Aluminium cladding on a timber window has to snap on by hand and stay on for years, yet come off undamaged when a glazier prises it. Design the clip between them. Heights in mm from the timber's face.
- Cladding: two lips 9.6 apart, from 7.5 to 9 high, on ribs 11.6 apart. The cladding's inner face is 12.5 high.
- Fixing to timber: one 3 x 25 countersunk screw, head 6 across, driven from outside.
- Steady pull from the glazing gaskets: 27 N a clip.
- The cladding must not rattle.
- Outdoor temperatures and damp, no sunlight.
- 230,000 a year.

The clip needs two springy arms that keep their shape for years, at a price that suits 230,000 a year. That points to injection-moulded acetal.

A 2 mm base takes the screw head, and two arms rise from it to 12.3 mm, just under the cladding's face. They are 10 mm across where the lips sit, so the lips press each arm in by 0.2 mm and nothing rattles. Above the lips a 0.6 mm barb on each side catches them. The tips narrow to 8.8 mm to find the gap.

In snapping on, each arm bends 0.8 mm. With 1.3 mm of thickness over 6.9 mm that is about 3% strain, which acetal takes for a moment. The barbs' backs slope by 0.4 in 0.6 mm, so a firm pull cams the arms inward and frees the cladding. The length of 25 mm spreads the load; holding force is still to be tested.

The model, in FreeCAD:

```python
"""Clip. Its arms press on the cladding's lips; the barbs' backs slope, so that the cladding can be prised off."""

import FreeCAD as App
import Part
from FreeCAD import Vector

TIMBER, FRONT = 108, 122  # outer face of the timber, and of the upright and sash cladding; the level lengths stand proud as drips
WALL = 1.5
HEEL_GAP = 0.2
HEEL_Y = TIMBER + HEEL_GAP
CLIP_L = 25
CLIP_HALF = 5
CLIP_BASE = 2
CLIP_CATCH = 9
BARB = 0.6
BARB_BACK = 0.4
CLIP_H = FRONT - WALL - HEEL_Y


def clip_ends():
    """The clip's drafted ends."""
    half = [(CLIP_L / 2 - 0.5, 0), (CLIP_L / 2, CLIP_CATCH + BARB_BACK), (CLIP_L / 2 - 0.2, CLIP_H)]
    outline = half + [(-x, z) for x, z in half[::-1]]
    points = [Vector(x, -CLIP_L, z) for x, z in outline]
    return Part.Face(Part.makePolygon(points + points[:1])).extrude(Vector(0, 2 * CLIP_L, 0))


arm = [(CLIP_HALF - 0.2, 0), (CLIP_HALF, CLIP_CATCH), (CLIP_HALF + BARB, CLIP_CATCH + BARB_BACK), (CLIP_HALF - 0.6, CLIP_H),
       (CLIP_HALF - 1.25, CLIP_H), (CLIP_HALF - 1.4, CLIP_BASE + 0.5), (CLIP_HALF - 1.9, CLIP_BASE)]
outline = arm + [(-y, z) for y, z in arm[::-1]]
points = [Vector(-CLIP_L, y, z) for y, z in outline]
clip = Part.Face(Part.makePolygon(points + points[:1])).extrude(Vector(2 * CLIP_L, 0, 0))
clip = clip.common(clip_ends())
clip = clip.cut(Part.makeCylinder(1.7, CLIP_BASE))
clip = clip.cut(Part.makeCone(0, 3, 3, Vector(0, 0, CLIP_BASE - 3)))

result = clip
Part.show(result)
```
